- Job: second reduction gear of a model servo, running greased at 656 rpm with 0.072 N·m at stall. 50,000 a year.
- Turns on a fixed 1.0 mm pin. Its socket, 1.4 mm in radius, ends at height 0 and carries the gear. Below −1.6 mm the socket widens to a 2.1 mm radius.
- Driven by a 9-tooth pinion, module 0.35, shifted +0.5, 4.12 mm over tips, from −2.7 to −0.8 mm; ratio 33:9. That pinion's own wheel lies below −2.7 mm.
- Drives a 33-tooth wheel, module 0.35, 12.16 mm over tips, from 3.7 to 7.25 mm; ratio 33:8.
- Under that wheel, on the same axis, is a pinion 8.06 mm over tips, from −0.5 mm up.
- Both neighbours turn on one common axis, 7.3 mm away. Teeth are 20°.
- Ceiling at 7.6 mm.

The driving pinion lies below the top of the pin's socket, so the 33-tooth wheel has to hang round the socket like a skirt. The gear is hollow underneath, with 0.2 mm or more of clearance at the sides, and rests on the socket's end.

The wheel is 1.2 mm thick and keeps 0.5 mm from the gears above and below. Over the hollow a 0.9 mm web joins it to the hub. The web's radius is 3.05 mm, because the neighbouring pinion's tips come within 3.27 mm of this axis.

At the top, an 8-tooth pinion 4.2 mm long spans the whole driven wheel and ends 0.2 mm below the ceiling. Its teeth are shifted outward by 0.45 module against undercut. The 1.04 mm bore leaves 0.61 mm under their roots, so I use moulded PA6-GF30 for strength. Gate stubs are sunk in three wells under the wheel.

The part in build123d (millimetres):

```python
"""Second gear. Heights count from the servo's underside; the brief's height 0, the end of the pin's socket, is z = 18.2 here."""

from math import acos, cos, degrees, hypot, pi, radians, sin, sqrt, tan
from build123d import *

MESH_3 = (0.35, 8, 33, 7.3, 0.45, 3.73, 12.16)  # second gear to third
MESH_2 = (0.35, 9, 33, 7.3, 0.5, 4.12, 11.8)  # first gear to second
PRESSURE_ANGLE, ROOT_CLEAR = 20, 0.25  # degrees, modules
BACKLASH = 0.025
BORE_PLAY = 0.04
FRONT_PIN_D = 1
END_FLOAT = 0.2  # room over every gear and pin, so that the case screws can't clamp them
WHEEL_GAP = 0.5
GATE_WELL_D, GATE_WELL_H, GATE_ANGLES = 1.2, 0.3, (0, 120, 240)  # wells that sink the stubs of the pin gates
SECOND_GATE_R = 3.8
DECK_Z, DECK_T, THRUST_H = 13.1, 1.2, 0.2
DECK_TOP, CEILING = DECK_Z + DECK_T, 25.8
FIRST_Z, FIRST_FACE = DECK_TOP + THRUST_H, 1
SECOND_Z, SECOND_FACE = FIRST_Z + FIRST_FACE + WHEEL_GAP, 1.2
OUTPUT_WHEEL_Z, OUTPUT_FACE = 17.1, 4.3
THIRD_WHEEL_Z = OUTPUT_WHEEL_Z + OUTPUT_FACE + WHEEL_GAP
GEAR_TOP = CEILING - END_FLOAT
TURRET_TOP = 16.6
FRONT_SOCKET_R = 1.4
FRONT_SOCKET_TOP = 18.2
SECOND_HOLLOW_R, SECOND_WEB_R, SECOND_HUB_R, SECOND_NECK_R, SECOND_WEB_T = 2.3, 3.05, 2.5, 2, 0.9


def level(z):
    return Plane.XY.offset(z)


def polar(r, angle):
    return r * cos(radians(angle)), r * sin(radians(angle))


def turned(points, x=0.0, y=0.0):
    """The solid of a half section of (radius, z) points, about the upright through x, y."""
    with BuildPart(mode=Mode.PRIVATE) as body:
        with BuildSketch(Plane.XZ):
            Polygon(*points, align=None)
        revolve(axis=Axis.Z)
    return body.part.moved(Location((x, y)))


def involute(angle):
    return tan(angle) - angle


def root_round(base_r, root_r, gap):
    """The radius at which a full round on the root circle meets the flanks. gap: half the space's angle at the base circle."""
    centre_r = root_r / (1 - sin(gap))
    if gap > 0 and centre_r * cos(gap) < base_r:  # inside the base circle the flanks are radial
        return centre_r * cos(gap)
    for _ in range(20):
        centre_r = root_r + base_r * (gap + involute(acos(base_r / centre_r)))
    return hypot(base_r, sqrt(centre_r**2 - base_r**2) - (centre_r - root_r))


def teeth(z, module, count, shift, tip_r, root_r):
    """Involute teeth, one of them on +x, each thinned by half the backlash; the roots are full rounds, tangent to the flanks."""
    alpha = radians(PRESSURE_ANGLE)
    base_r = module * count / 2 * cos(alpha)
    at_base = (pi / 2 + 2 * shift * tan(alpha) - BACKLASH / 2 / module) / count + involute(alpha)
    foot_r = root_round(base_r, root_r, pi / count - at_base)
    radii = [foot_r + (tip_r - foot_r) * (k / 7) ** 1.5 for k in range(8)]
    flank = [(r, degrees(at_base - involute(acos(min(base_r / r, 1))))) for r in radii]
    step = 360 / count
    rising, falling = [polar(r, -half) for r, half in flank], [polar(r, half) for r, half in reversed(flank)]
    with BuildLine(mode=Mode.PRIVATE) as tooth:
        Spline(*rising)
        ThreePointArc(rising[-1], (tip_r, 0), falling[0])
        Spline(*falling)
        ThreePointArc(falling[-1], polar(root_r, step / 2), polar(foot_r, step - flank[0][1]))
    with BuildSketch(level(z)) as outline:
        add(Face(Wire([edge.rotate(Axis.Z, k * step) for k in range(count) for edge in tooth.edges()])))
    return outline.sketch


def wheel_shift(mesh):
    """The wheel's profile shift that fills the mesh's centre distance."""
    module, pinion, wheel, centres, pinion_shift = mesh[:5]
    alpha = radians(PRESSURE_ANGLE)
    working = acos(module * (pinion + wheel) / 2 * cos(alpha) / centres)
    return (involute(working) - involute(alpha)) * (pinion + wheel) / (2 * tan(alpha)) - pinion_shift


def wheel_teeth(z, mesh):
    module, _, count, centres, _, pinion_d, wheel_d = mesh
    return teeth(z, module, count, wheel_shift(mesh), wheel_d / 2, centres - pinion_d / 2 - ROOT_CLEAR * module)


def pinion_teeth(z, mesh):
    module, count, _, centres, shift, pinion_d, wheel_d = mesh
    return teeth(z, module, count, shift, pinion_d / 2, centres - wheel_d / 2 - ROOT_CLEAR * module)


def gear_bore(pin_d, bottom, top):
    r = (pin_d + BORE_PLAY) / 2
    return turned([(0, bottom), (r + 0.1, bottom), (r, bottom + 0.1), (r, top), (0, top)])


def gate_wells(r, face, way):
    """Three wells on a circle, sunk into the face at that height; way is 1 into an underside, -1 into a top."""
    floor = face + way * GATE_WELL_H
    return [turned([(0, face), (GATE_WELL_D / 2, face), (GATE_WELL_D / 2 - 0.05, floor), (0, floor)], *polar(r, angle)) for angle in GATE_ANGLES]


wheel_top, neck_top, seat = SECOND_Z + SECOND_FACE, THIRD_WHEEL_Z - WHEEL_GAP, FRONT_SOCKET_TOP
web = TURRET_TOP + 0.3
web_top = web + SECOND_WEB_T
with BuildPart() as gear:
    extrude(wheel_teeth(SECOND_Z, MESH_2), amount=SECOND_FACE)
    add(turned([(0, wheel_top), (SECOND_WEB_R, wheel_top), (SECOND_WEB_R - 0.05, web_top), (SECOND_HUB_R, web_top), (SECOND_HUB_R - 0.05, seat + 0.6),
                (SECOND_NECK_R + 0.05, seat + 1.2), (SECOND_NECK_R, neck_top), (0, neck_top)]))
    extrude(pinion_teeth(neck_top, MESH_3), amount=GEAR_TOP - neck_top)
    # Hollow over the turret and its pin socket
    add(turned([(0, SECOND_Z), (SECOND_HOLLOW_R + 0.05, SECOND_Z), (SECOND_HOLLOW_R, web), (FRONT_SOCKET_R + 0.3, web), (FRONT_SOCKET_R + 0.25, seat), (0, seat)]), mode=Mode.SUBTRACT)
    add(gear_bore(FRONT_PIN_D, seat, GEAR_TOP), mode=Mode.SUBTRACT)
    add(gate_wells(SECOND_GATE_R, SECOND_Z, 1), mode=Mode.SUBTRACT)

result = gear.part
```
